- Holds four charging leads side by side on a steel guard, so that they can't wander into a truck's turning drive unit.
- Leads: two of 10 mm diameter that carry 100 A while charging, and two of 4 mm. The heavy ones run on the outside, the thin ones between them.
- The guard is a flat strip 60 mm wide, with one M6 thread on its middle line at each holding point.
- The leads must not slide under vibration, and their insulation must not be cut.
- A fitter must be able to lay the leads in from the side, with their ends already fitted.
- The hold must not slacken over the years.
- Indoors, 5 to 40 °C; 1,000 a year.

Open grooves let the fitter lay the leads on the guard and press the comb over them. Each groove is 0.5 mm shallower than its lead, which grips the insulation, and 0.2 mm wider, so the lead isn't pinched at its sides. The grooves have round floors. Sharp ends would press 0.5 mm into the insulation and chafe it under vibration, so their edges are rounded by 0.5 mm on both faces of the comb. There each groove is as deep as its lead is thick.

Acetal is smooth on insulation and doesn't conduct. But plastic creeps under a screw, and the grip would fade. So the middle has a 10.2 mm hole for a steel sleeve that takes the M6 screw's preload. The sleeve is 15 mm long under a 14 mm head, and this head holds the comb down: the screw's own, 10 to 10.5 mm wide, would slip into the hole or barely catch its rim.

The heavy leads lie 20 mm from the middle and the thin ones 9 mm. That leaves almost 4 mm of plastic between neighbours, and a comb 58 mm long, just inside the strip. Its height of 15 mm keeps 5.5 mm over the deepest groove.

The outline with its grooves is milled from 15 mm sheet with a 4 mm cutter, since a laser's cut would taper too much in acetal of that thickness, and only the sleeve's hole is drilled. A corner-rounding cutter with a 3 mm tip, which enters even the 4.2 mm grooves, then rounds their ends on one face and, with the comb turned over, on the other.

The part in build123d (millimetres):

```python
"""Guard comb."""

from itertools import pairwise
from build123d import *

Z = Vector(0, 0, 1)
PHASE = 10
SIGNAL = 4
COMB_T, COMB_SQUEEZE, COMB_PLAY = 15, 0.5, 0.2  # a comb's grooves are so much shallower than its leads, and so much wider
COMB_ROUND = 0.5  # on the grooves' ends, so that they don't chafe the squeezed insulation
COMB_SLEEVE = 10
DUCT_COMB = (58, 15)
DUCT_LEADS = {"plus": (-20, PHASE), "pilot1": (-9, SIGNAL), "pilot2": (9, SIGNAL), "minus": (20, PHASE)}


def seat(point, way, across=None):
    """The place at point whose z runs along way."""
    return Plane(point, across, way).location if across else Plane(point, z_dir=way).location


def outline(points, plane=Plane.XY):
    """A closed sketch through (u, v) or (u, v, corner radius)."""
    with BuildSketch() as shape:
        turn = sum(a[0] * b[1] - b[0] * a[1] for a, b in pairwise([*points, points[0]]))
        Polygon(*[p[:2] for p in points[:: 1 if turn > 0 else -1]], align=None)
        for point in points:
            if point[2:]:
                fillet(shape.vertices().sort_by_distance(point[:2])[0], point[2])
    return plane * shape.sketch


def boss(d, points, way, length, mode=Mode.ADD):
    """Adds round bosses that stand on points."""
    with Locations(*[seat(p, way) for p in points]):
        Cylinder(d / 2, length, align=(Align.CENTER, Align.CENTER, Align.MIN), mode=mode)


def drill(d, points, way, depth):
    boss(d, points, way, depth, Mode.SUBTRACT)


size = DUCT_COMB
leads = DUCT_LEADS
screws = [(0, 0)]

long, high = size
with BuildPart() as clamp:
    with BuildSketch(Plane.XZ):
        add(outline([(-long / 2, 0), (long / 2, 0), (long / 2, high, 1), (-long / 2, high, 1)]))
        for x, d in leads.values():
            with Locations((x, 0)):
                SlotOverall(2 * (d - COMB_SQUEEZE), d + COMB_PLAY, 90, mode=Mode.SUBTRACT)
    extrude(amount=COMB_T / 2, both=True)
    # the grooves' edges on both faces, without those of the comb's outline
    ends = clamp.edges().filter_by(lambda e: abs(e.center().Y) > COMB_T / 2 - 0.1 and abs(e.center().X) < long / 2 - 0.1 and 0.1 < e.center().Z < high - 1)
    fillet(ends, COMB_ROUND)
    drill(COMB_SLEEVE + COMB_PLAY, [(*p, 0) for p in screws], Z, high)

result = clamp.part
```
